Two box-section uprights in mild steel, 40 mm wide, lean toward each other at each end of a machine enclosure. We need the member that ties their heads together.

Datum: midway between the uprights, 20 mm below the roof plane. At that height their facing sides are 320 mm apart, each leaning 12.5° from vertical and closing toward the top. The roof sheet lies on the roof plane. A 6 mm clear end pane lies against the uprights' outer sides and is held to the tie by M4 screws at datum height, 40 and 120 mm either side of the middle.

The gantry inside can push along the tie with 90 N. Indoor laboratory air; the frame is painted as one. Quantity: 40 a year.

Strength doesn't size this piece. A 40 × 40 × 3 mm tube has about 430 mm² of section, so 90 N gives 0.2 MPa. The tube is chosen to fit: 40 mm matches the uprights' width, so the pane lies flat across all three, and its top face lands on the roof plane.

S235 welds straight to the uprights and takes the same paint. Both ends are sawn at 12.5°, which makes the tie 329 mm long underneath and 311 mm on top, so it meets the leaning faces without a wedge-shaped gap.

The 3 mm wall is thin for M4 threads. Four 6 mm holes in the outer face, at ±40 and ±120 mm, take rivet nuts instead. These are 8.7 mm long and have 34 mm of hollow behind the wall.

The part in FreeCAD (millimetres):

```python
"""Top tie."""

from math import cos, radians, tan

import FreeCAD as App
import Part
from FreeCAD import Vector

RIGHT = Vector(1, 0, 0)
BOTH = (-1, 1)
RIVET_NUTS = {4: (6, 8.7, 4.5), 5: (7, 9.8, 5.5), 6: (9, 11.2, 6.5)}  # hole, length as set, thread


def row(count, pitch, middle=0):
    return [middle + (k - (count - 1) / 2) * pitch for k in range(count)]


WALL = 3
RIM_TOP = 848
LEAN, FOOT_Y, ROOF_Z = 12.5, 440, 1900
UPRIGHT_D, TOP_TUBE = 50, 40
SLOPE, SLANT = tan(radians(LEAN)), cos(radians(LEAN))
TOP_Z = ROOF_Z - TOP_TUBE / 2
TIE_LONG = 2 * (FOOT_Y - UPRIGHT_D / SLANT - (TOP_Z - RIM_TOP) * SLOPE)


def rounded_bar(w, h, r, length):
    """A bar along y, centred on the origin, with its long edges rounded."""
    bar = Part.makeBox(w, length, h, Vector(-w / 2, -length / 2, -h / 2))
    long_edges = [e for e in bar.Edges if e.BoundBox.YLength > length / 2]
    return bar.makeFillet(r, long_edges)


def hollow_bar(w, h, wall, length):
    """Rectangular hollow section to EN 10219."""
    outside = rounded_bar(w, h, wall + 1, length)
    inside = rounded_bar(w - 2 * wall, h - 2 * wall, 1, length)
    return outside.cut(inside)


tie = hollow_bar(TOP_TUBE, TOP_TUBE, WALL, TIE_LONG + TOP_TUBE)

# Both ends lean with the uprights
low, high = [[Vector(-TOP_TUBE, side * (TIE_LONG / 2 - z * SLOPE), z) for side in BOTH] for z in (-TOP_TUBE, TOP_TUBE)]
outline = Part.makePolygon([low[0], low[1], high[1], high[0], low[0]])
tie = tie.common(Part.Face(outline).extrude(RIGHT * (2 * TOP_TUBE)))

# Rivet nut holes for the pane, through the outer wall only
holes = [
    Part.makeCylinder(RIVET_NUTS[4][0] / 2, 3 * WALL, Vector(TOP_TUBE / 2 - 2 * WALL, y, 0), RIGHT)
    for y in row(4, 80)
]
tie = tie.cut(holes)

result = tie.removeSplitter()
Part.show(result)
```
